Cables come down from an overhead beam on our process module and need something to be tied to on the way. Fifty a year, dry clean-room air, indoors.

The beam is a painted steel tube 80 mm square; work down from its underside. Side by side under it hang a cable tray and a 36 mm conduit, with 77 mm free between them. A chamber lid rises from below, so stay within 600 mm of the beam. Cables should be held over at least 400 mm, at steps of 50 mm or less, with ordinary cable ties.

The cables are light. The real load is a technician who leans on the lower end: count on 100 N toward front or back. There must be no sharp edge on the cable side, and nothing to work loose above the open chamber.

Leaning, not cable weight, sizes this part. It hangs 495 mm down, so 100 N makes about 50 N m at the beam. A flat strip 63 mm wide and 2 mm thick would need 1200 MPa to carry that. With both sides folded back by 40 mm, the same sheet sees about 30 MPa at its weakest places, the weld and the top pair of slots.

I laser-cut it from 2 mm DC01 and bend it twice. The upper end is welded to the beam's underside, so no screw can fall into the chamber. At 63 mm wide it leaves 14 mm in all to the tray and the conduit.

Ten pairs of slots stand 45 mm apart. With single slots, 36 mm wide, a tie that goes in at one and out at the next runs along a hanging cable, not round it. So each keeps a 12 mm bridge in its middle, which leaves two slots of 12 × 8 mm side by side. A tie goes in at one, behind the bridge and out at the other, and ten ties hold the cables over 405 mm. The bends give the long sides a rounded edge. The laser leaves the slots and the lower end with square edges, which the cable side may not have, so these are broken by 0.5 mm on both faces before painting. Black paint covers the steel.

The part in CadQuery (millimetres):

```python
"""Hanging cable channel.

y is the height above the floor: the beam's underside is at y = 2345, and the channel hangs down from there. The cable side looks toward +z.
"""

import cadquery as cq

SKIN = 2
POST_TOP = 1790
OVERHEAD_Z = 2385
EDGE_BREAK = 0.5

x0, x1, y0, y1 = 145, 208, POST_TOP + 60, OVERHEAD_Z - 40
depth = 40
width, length = x1 - x0, y1 - y0
middle = ((x0 + x1) / 2, (y0 + y1) / 2)

# Folded sheet with its outer face on z = 0. Flanges (left, right) run to -depth.
outside = (
    cq.Workplane("XY", origin=(*middle, 0))
    .rect(width, length)
    .extrude(-depth)
    .edges("|Y and >Z")
    .fillet(2 * SKIN)
)
inside = (
    cq.Workplane("XY", origin=(*middle, -SKIN))
    .rect(width - 2 * SKIN, length)
    .extrude(SKIN - depth)
    .edges("|Y and >Z")
    .fillet(SKIN)
)
# Pairs of slots; a tie goes round the 12 mm bridge between the two.
slots = (
    cq.Workplane("XY", origin=(176, 2100, 0))
    .rarray(24, 45, 2, 10)
    .rect(12, 8)
    .extrude(-SKIN)
)

# The edges of the slots and of the lower end are broken on both faces.
slot_area = cq.selectors.BoxSelector((x0 + 10, y0 + 10, -SKIN - 1), (x1 - 10, y1 - 10, 1))
result = (
    outside.cut(inside)
    .cut(slots)
    .edges("#Z")
    .edges(slot_area)
    .chamfer(EDGE_BREAK)
    .faces("<Y")
    .edges()
    .chamfer(EDGE_BREAK)
)
```
